Buffer can run down behind the edge of a laboratory cabinet's screwed rear cover, and this seal keeps it from the electrics inside; 25 are needed a year. It lies on a flat painted rim, 18 mm wide and 533 × 700 mm outside, whose ten M4 screws stand 11 mm in from the outer edges: from the rim's centre, at −235, 0 and +235 mm along top and bottom, and 115 mm above and below the middle on each side. Each screw passes a steel spacer of 8 mm outside diameter that holds the cover 2 mm off the rim, and five half-round notches in the lower rim come within 10.5 mm of its outer edge.

The seal must fill a 2 mm gap that the spacers fix, under a thin cover with screws up to 235 mm apart. Solid rubber would bow the sheet between them, so I take closed-cell EPDM sponge: it yields easily and doesn't soak. At 3 mm thick it is squeezed by a third.

The band is 14 mm wide. Its inner edge is flush with the rim's, and its outer edge stays 4 mm inside. Round each spacer an 8 mm hole leaves 3 mm of sponge on both sides. At the notches 6.5 mm of the band still bears on steel.

It is one closed frame, 525 × 692 mm outside, because strips would leave a joint at each corner where water could pass. A laser cuts it from self-adhesive sheet without a die, and the adhesive holds it to the rim while the cover is off.

CAD program (build123d, mm):

```python
"""Cover gasket."""

from functools import cache
from build123d import *

LEFT = (-1, 0, 0)
BACK = (0, 1, 0)
BOTH = (-1, 1)
WIDTH = 533
FOOT_H = 30
CABINET_TOP, CABINET_D, CABINET_T = 730, 144, 1.5
COVER_T = 1.2
COVER_SCREW_X = (-235, 0, 235)
COVER_SCREW_Z = (265, 495)
COVER_SCREW_INSET = 11
GASKET_W, GASKET_T, COVER_SPACER = 14, 3, (4.3, 8, 2)  # the spacers let the sponge be squeezed by a third
RIM_FACE = CABINET_D + 2 * CABINET_T
COVER_BACK = RIM_FACE + COVER_SPACER[2] + COVER_T


def sunk(places, depth):
    return [place * Pos(0, 0, -depth) for place in places]


def on_back(x, z, y):
    return Plane((x, y, z), LEFT, BACK).location


COVER_SCREWS = [*[on_back(x, z, COVER_BACK) for z in (FOOT_H + COVER_SCREW_INSET, CABINET_TOP - COVER_SCREW_INSET) for x in COVER_SCREW_X],
                *[on_back(side * (WIDTH / 2 - COVER_SCREW_INSET), z, COVER_BACK) for side in BOTH for z in COVER_SCREW_Z]]
COVER_SPACERS = sunk(COVER_SCREWS, COVER_BACK - RIM_FACE)


def drill(places, d, depth):
    with Locations(*places):
        Hole(d / 2, depth)


CABINET_H, CABINET_MID = CABINET_TOP - FOOT_H, (CABINET_TOP + FOOT_H) / 2


@cache
def make_cover_gasket():
    """Closed-cell sponge, stuck to the cabinet's rim. What runs in under the cover's lip stops at it, and drains down outside.

    The origin is the middle of the cabinet's front, on the bench; y points to the rear and z up. The rim's centre is at (0, 147, 380).
    """
    width, height = WIDTH - 2 * COVER_SCREW_INSET, CABINET_H - 2 * COVER_SCREW_INSET
    with BuildPart() as gasket:
        with BuildSketch(Plane(on_back(0, CABINET_MID, RIM_FACE))):
            RectangleRounded(width + GASKET_W, height + GASKET_W, 3)
            RectangleRounded(width - GASKET_W, height - GASKET_W, 3, mode=Mode.SUBTRACT)
        extrude(amount=GASKET_T)
        drill(sunk(COVER_SPACERS, -GASKET_T), COVER_SPACER[1], GASKET_T)
    return gasket.part


result = make_cover_gasket()
```
